- Backs a soft rubber wiper at the end of a guide's slider, so that its edges don't fold over as they drag along the rails.
- The rubber: 1.5 mm thick, 11 mm high, 48.5 mm wide, with a nose on each side that reaches into the rail's groove.
- Two bosses stand through it, 1.3 mm high, 17 mm apart on its centre line. M3 screws pass through them into the slider.
- The rails' faces are 48 mm apart. The part moves between them at up to 167 mm/s and must never touch.
- At the end of travel, the next obstacle is more than 9 mm beyond the bosses.
- Outermost piece of the slider: it meets dust and grease first.
- Needed: 2,000 a year.

Rubber this thin needs support almost to its edge, but steel may not touch the raceways. A plate 47 mm wide leaves 0.5 mm to each rail face and lets only the rubber's outer edge and noses stand free.

Its height, 11 mm, matches the rubber. It lands on the two bosses and presses the rubber from 1.5 to 1.3 mm.

The ends reach 15 mm past the screws, so the plate has to be stiff there. I use 1.5 mm sheet; with the screw heads on top it takes only a little over 3 mm of the space beyond the bosses.

Grade 304 needs no coating where dust and moisture arrive first. The outline is a plain rectangle with 1.5 mm corners and two 3.4 mm holes, laser cut and then tumbled to remove the burr.

The model, in build123d:

```python
"""Wiper plate."""

from build123d import *

CLEARANCE = {3: 3.4, 4: 4.5}
BALL_Y = 23.5
RETURN_H = 11
RETURN_SCREW_Y = 8.5
WIPER_PLATE_T = 1.5


def oblong(length, width, radius, centre=(0, 0)):
    return [(centre[0] + a * length / 2, centre[1] + b * width / 2, radius) for a, b in ((1, -1), (1, 1), (-1, 1), (-1, -1))]


def sketch_of(corners):
    with BuildSketch() as sketch:
        Polygon(*[corner[:2] for corner in corners], align=None)
        for a, b, *radius in corners:
            if any(radius):
                fillet(sketch.vertices().sort_by_distance((a, b, 0))[0], radius[0])
    return sketch.sketch


WIPER_PLATE_OUTLINE = oblong(2 * BALL_Y, RETURN_H, 1.5)


def turned(*corners):
    """A solid of revolution about z through (diameter, z) corners."""
    return Solid.revolve(Face(Wire.make_polygon([(d / 2, 0, z) for d, z in corners])), 360, Axis.Z)


def plain(d, depth, chamfer=0):
    mouth = [(d + 2 * chamfer, 0), (d, -chamfer)] if chamfer else [(d, 0)]
    return turned((0, 0), *mouth, (d, -depth), (0, -depth))


def holes(hole, plane, places):
    with Locations(plane), Locations(*places):
        add(hole, mode=Mode.SUBTRACT)


RETURN_SCREWS = [(side * RETURN_SCREW_Y, 0) for side in (-1, 1)]
outline = WIPER_PLATE_OUTLINE
thickness = WIPER_PLATE_T
hole_d = CLEARANCE[3]
places = RETURN_SCREWS

with BuildPart() as piece:
    extrude(sketch_of(outline), thickness)
    if places:
        holes(plain(hole_d, thickness), Plane.XY.offset(thickness), places)

result = piece.part
```
